Design the fixed half of a small latch on the front of a wooden box. A hook on the lid closes into it.

The datum is the keeper's middle, on the wood.
- Screws: two, 9.5 mm to either side, 2 mm thick with 4 mm countersunk heads.
- The body's rim is 5 mm above; stay below it.
- The hook turns about a point 12.5 mm above, parallel to the wood, between 3.8 and 5.6 mm out from it.
- Its curved prong, up to 2.6 mm thick, comes in from the right. It must bear upward on an edge 1.5 mm above and 2.6 mm to the right of the datum.
- Below the prong the hook leaves a gap of 3.4 mm for whatever closes the opening there.

The prong can pull upward with 50 N. Indoor use, handled by the public, old-brass look. 50,000 a year, at low tooling cost.

A zinc die casting gives a plate and a pierced post in one piece. The plate is 26 x 8 x 2.6 mm with countersunk holes, so the screw heads lie just below its face. A 6 mm post rises from a slight swell in its middle to 7.5 mm.

The prong needs a window through the post. A side slide could form it, but a core from the back is simpler: 7.4 mm long and 3.2 mm high, it is longer than the post is wide and so opens both sides. It stops at 6.4 mm and leaves a 1.1 mm bridge on top. With 2 degrees of draft the window is still 2.8 mm high where the hook's outer face runs, enough for the 2.6 mm prong.

The post's upper half, loaded alone with 50 N 1.7 mm above its foot, sees about 90 MPa in bending, a third of zinc's strength. Small ribs decorate the plate's ends.

The model, in CadQuery:

```python
"""Keeper."""

from math import radians, tan
import cadquery as cq

SCREW_HOLE = 2.3
PLATE_L, PLATE_W, PLATE_T, PLATE_ROUND = 26, 8, 2.6, 0.6
PLATE_PITCH, PLATE_SINK = 19, 4.2
SINK_FOOT = PLATE_T - (PLATE_SINK - SCREW_HOLE) / 2
DRAFT = 2
SLOPE = tan(radians(DRAFT))
ROOT_R = 0.4  # in inside corners
HUMP_FOOT_R = 6.5
SWELL_H, SWELL_R = 3, 3.7  # the keeper rises toward its post
POST_D, POST_H, POST_ROUND = 6, 7.5, 0.8
WINDOW_L, WINDOW_W, WINDOW_H = 7.4, 3.2, 6.4  # cored through the keeper's back
RIB_R, RIB_PROUD, RIBS = 0.5, 0.25, 6  # round each end of the keeper
PLATE_HOLES = [(side * PLATE_PITCH / 2, 0) for side in (-1, 1)]


def hole_pin(diameter, height):
    """The die's pin for a cored hole, narrowest at its top."""
    return cq.Solid.makeCone(diameter / 2 + height * SLOPE, diameter / 2, height)


def latch_plate(top, top_r):
    """A round-ended plate with two screw holes, which rises to a round seat in its middle."""
    outline = cq.Workplane("XY").slot2D(PLATE_L, PLATE_W).extrude(top + 1, taper=DRAFT)
    plate = (
        cq.Workplane("XZ")
        .polyline([(0, 0), (PLATE_L, 0), (PLATE_L, PLATE_T), (HUMP_FOOT_R, PLATE_T), (top_r, top), (0, top)])
        .close()
        .revolve(360, (0, 0, 0), (0, 1, 0))
        .edges("%CIRCLE")
        .filter(lambda e: e.radius() < PLATE_L / 2)
        .fillet(2 * PLATE_ROUND)
        .intersect(outline)
        .edges(cq.selectors.NearestToPointSelector((PLATE_L / 2, 0, PLATE_T)))
        .fillet(PLATE_ROUND)  # runs all round
        .copyWorkplane(cq.Workplane("XY", origin=(0, 0, PLATE_T)))
        .pushPoints(PLATE_HOLES)
        .cskHole(SCREW_HOLE, PLATE_SINK, 90, depth=PLATE_T)
    )
    pin = hole_pin(SCREW_HOLE, SINK_FOOT)
    pins = cq.Workplane("XY").pushPoints(PLATE_HOLES).eachpoint(lambda loc: pin.moved(loc), True)
    return plate.cut(pins)


def window_core():
    """What passes through the keeper's back and opens its post to both sides."""
    return (
        cq.Workplane("XY")
        .rect(WINDOW_L - 4 * ROOT_R, WINDOW_W - 4 * ROOT_R)
        .offset2D(2 * ROOT_R)
        .extrude(WINDOW_H, taper=DRAFT)
        .faces(">Z")
        .edges()
        .fillet(ROOT_R)
    )


end_r = PLATE_W / 2
post = cq.Workplane("XY", origin=(0, 0, SWELL_H)).circle(POST_D / 2).extrude(POST_H - SWELL_H, taper=DRAFT)
rib = cq.Solid.makeCone(RIB_R, RIB_R - RIB_PROUD, PLATE_T - PLATE_ROUND)
ribs = (
    cq.Workplane("XY", origin=(PLATE_L / 2 - end_r, 0, 0))
    .polarArray(end_r + RIB_PROUD - RIB_R, -90, 180, RIBS)
    .eachpoint(lambda loc: rib.moved(loc), True)
)

keeper = (
    latch_plate(SWELL_H, SWELL_R)
    .union(post)
    .edges(">Z")
    .fillet(POST_ROUND)
    .edges(cq.selectors.NearestToPointSelector((0, 0, SWELL_H)))
    .fillet(ROOT_R)
    .union(ribs)
    .union(ribs.rotate((0, 0, 0), (0, 0, 1), 180))
    .cut(window_core())
)

result = keeper
```
